A pool lift's handset hangs beside the seat on this piece and is lifted straight up for use, often by someone who can't see it. The handset has a stud on its back: a 5 mm neck, 3 mm long, under a 10 mm countersunk head, with a rubber ring on the neck that is to be squeezed to 1.6 mm. The seat offers an upright face on a hollow plastic boss with 5 mm walls, reachable only from outside. From the armrest bolt's axis, that face runs 20 mm back, 83 mm forward, 50 mm down and 43 mm up. The bolt's washer is 20 mm across, and its head stands 7.5 mm proud. The handset is 54 mm wide and reaches 70 mm below its stud. Only its weight and light pulls on the cord act here. Pool water covers it on every trip; 2,000 a year.

The handset has to hang clear of the armrest bolt, so the holder is a bent top-hat strip that stands 13 mm off the boss. With sheet and ring, the handset's back is then 16.1 mm out, well over the 7.5 mm bolt head. The strip is 26 mm wide and sits 25 mm above the bolt, which leaves 2 mm to its washer.

A 5.4 mm slot, open at the top, takes the stud's neck. Its mouth widens to 18 mm in a V, so the stud finds its way in by feel. The ring rubs on the sheet and steadies the handset against the cord.

Each foot has one hole for a 4 mm blind rivet, which can be set from outside. The rivets are 54 mm apart, clear of the bends, and the feet's corners are rounded to 10 mm.

With such small loads, 1.5 mm 304 sheet is enough: laser cut, bent with 1.5 mm inside radii, tumbled and powder coated.

The part in CadQuery (millimetres):

```python
"""Holder.

The origin lies on the boss's face, 27 mm forward of the armrest bolt's axis and 25 mm above it;
x points forward, y up and z out from the boss.
"""

import cadquery as cq

STUD_D = 5
MOUTH_W = 18
MOUTH_H = 9
RIVET_HOLE = 4.1
HOLDER_T = 1.5
HOLDER_W = 26
HOLDER_L = 74
HOLDER_TOP = 28
HOLDER_OUT = 13
HOLDER_PITCH = 54
HOLDER_R = 10
HOLDER_SLOT = 5.4


def stud_slot(width, depth, thickness):
    """Open toward +y, with a V mouth; the stud comes to rest at the origin."""
    slot = cq.Workplane("XY").center(0, depth / 2).slot2D(depth + STUD_D, width, 90).extrude(thickness)
    mouth = (
        cq.Workplane("XY")
        .polyline([(-width / 2, depth - MOUTH_H), (width / 2, depth - MOUTH_H), (MOUTH_W / 2, depth), (-MOUTH_W / 2, depth)])
        .close()
        .extrude(thickness)
    )
    return slot.union(mouth)


end = HOLDER_L / 2
inside = (HOLDER_TOP - HOLDER_T) / 2
outside = (HOLDER_TOP + HOLDER_T) / 2
top = HOLDER_OUT + HOLDER_T

holder = (
    cq.Workplane("XZ")
    .polyline([
        (-end, 0), (-inside, 0), (-inside, HOLDER_OUT), (inside, HOLDER_OUT), (inside, 0), (end, 0),
        (end, HOLDER_T), (outside, HOLDER_T), (outside, top), (-outside, top), (-outside, HOLDER_T), (-end, HOLDER_T),
    ])
    .close()
    .extrude(HOLDER_W / 2, both=True)
)

# Bends: the inner radius equals the sheet thickness
holder = (
    holder.edges("|Y")
    .filter(lambda e: abs(e.Center().x) < end - 1 and 0.1 < e.Center().z < top - 0.1)
    .fillet(HOLDER_T)
)
holder = (
    holder.edges("|Y")
    .filter(lambda e: abs(e.Center().x) < end - 1 and not 0.1 < e.Center().z < top - 0.1)
    .fillet(2 * HOLDER_T)
)

holder = holder.edges("|Z").edges("<X or >X").fillet(HOLDER_R)

rivet_holes = cq.Workplane("XY").rarray(HOLDER_PITCH, 1, 2, 1).circle(RIVET_HOLE / 2).extrude(HOLDER_T)
holder = holder.cut(rivet_holes)
holder = holder.cut(stud_slot(HOLDER_SLOT, HOLDER_W / 2, HOLDER_T).translate((0, 0, HOLDER_OUT)))

result = holder
```
